A motor controller sits in a shallow aluminium housing on a 3 mm floor plate, out in rain and salt spray, and the joint between the two must keep water out. The housing's rim, measured from the motor's axis, runs from x = −72 to 37 and is 56 wide with 4 mm corner radii; its wall is 1.6 thick, with 8 mm square posts in the corners. Four 5 mm feet at x = −67.5 and 32.5, y = ±23.5 hold it 1.3 mm off the floor, and inside stand four 4.2 mm board pillars at x = −43 and 7, y = ±21.5. The floor must not bow; 360 joints are made a year.

Because the feet set the gap at 1.3 mm, the seal needs only enough pressure to stay shut. I use soft foam 2 mm thick, squeezed by about a third. A hard rubber would push the thin floor down between its screws and open the joint it was meant to close.

The outline matches the housing's rim. The band is 4 mm wide, so its inner edge lies 24 mm from the centre line. The board pillars reach 23.6 mm, so there is no room for more. That still leaves 2.4 mm of foam inside the 1.6 mm wall.

In the corners the foam widens to 9 mm squares, which cover the posts with 1 mm to spare. The feet pass through 5.2 mm holes and stand metal to metal on the floor. It is cut flat from sheet in one piece, with no joints in the ring.

CAD program (FreeCAD, mm):

```python
"""Pod gasket."""

import math

import FreeCAD as App
import Part
from FreeCAD import Vector


def pairs(xs, y):
    return [(x, side * y) for x in xs for side in (1, -1)]


HOUSING_X0, HOUSING_X1, HOUSING_W, HOUSING_R, HOUSING_WALL = -72, 37, 56, 4, 1.6
POD_GASKET_T, POD_GASKET_W = 2, 4  # soft closed-cell foam, which presses too lightly to bow the floor
FOOT_D = 5
HOUSING_HOLES = pairs((-67.5, 32.5), 23.5)
POST_W, POCKET_R = 8, 3.2


def outline(corners):
    """A polygon of square corners (x, y, radius)."""
    points = [Vector(x, y, 0) for x, y, r in corners]
    arcs = []
    for i, (x, y, r) in enumerate(corners):
        p = points[i]
        to_last = (points[i - 1] - p).normalize()
        to_next = (points[(i + 1) % len(points)] - p).normalize()
        middle = p + (to_last + to_next) * (r * (1 - math.sqrt(0.5)))
        arcs.append((p + to_last * r, middle, p + to_next * r))
    edges = []
    for i, arc in enumerate(arcs):
        edges.append(Part.Arc(*arc).toShape())
        edges.append(Part.LineSegment(arc[2], arcs[(i + 1) % len(arcs)][0]).toShape())
    return Part.Face(Part.Wire(edges))


def plate(face, thickness):
    return face.extrude(Vector(0, 0, thickness))


def holes(points, d):
    return [Part.makeCylinder(d / 2, POD_GASKET_T, Vector(x, y, 0)) for x, y in points]


def housing_plan(x0=HOUSING_X0, x1=HOUSING_X1):
    y = HOUSING_W / 2
    return outline([(x0, -y, HOUSING_R), (x1, -y, HOUSING_R), (x1, y, HOUSING_R), (x0, y, HOUSING_R)])


def housing_room(inset=HOUSING_WALL, post_w=POST_W):
    """The plan of the room inside the housing, with posts in its corners."""
    x0, side, post = HOUSING_X0 + inset, HOUSING_W / 2 - inset, HOUSING_W / 2 - post_w
    corner = POCKET_R + HOUSING_WALL - inset
    half = [(x0, post, corner), (HOUSING_X0 + post_w, post, 1), (HOUSING_X0 + post_w, side, corner)]
    half += [(HOUSING_X1 - post_w, side, corner), (HOUSING_X1 - post_w, post, 1), (HOUSING_X1 - inset, post, corner)]
    return outline([*[(x, -y, r) for x, y, r in half], *half[::-1]])


gasket = plate(housing_plan(), POD_GASKET_T)
room = plate(housing_room(inset=POD_GASKET_W, post_w=POST_W + 1), POD_GASKET_T)

result = gasket.cut([room, *holes(HOUSING_HOLES, FOOT_D + 0.2)])
Part.show(result)
```
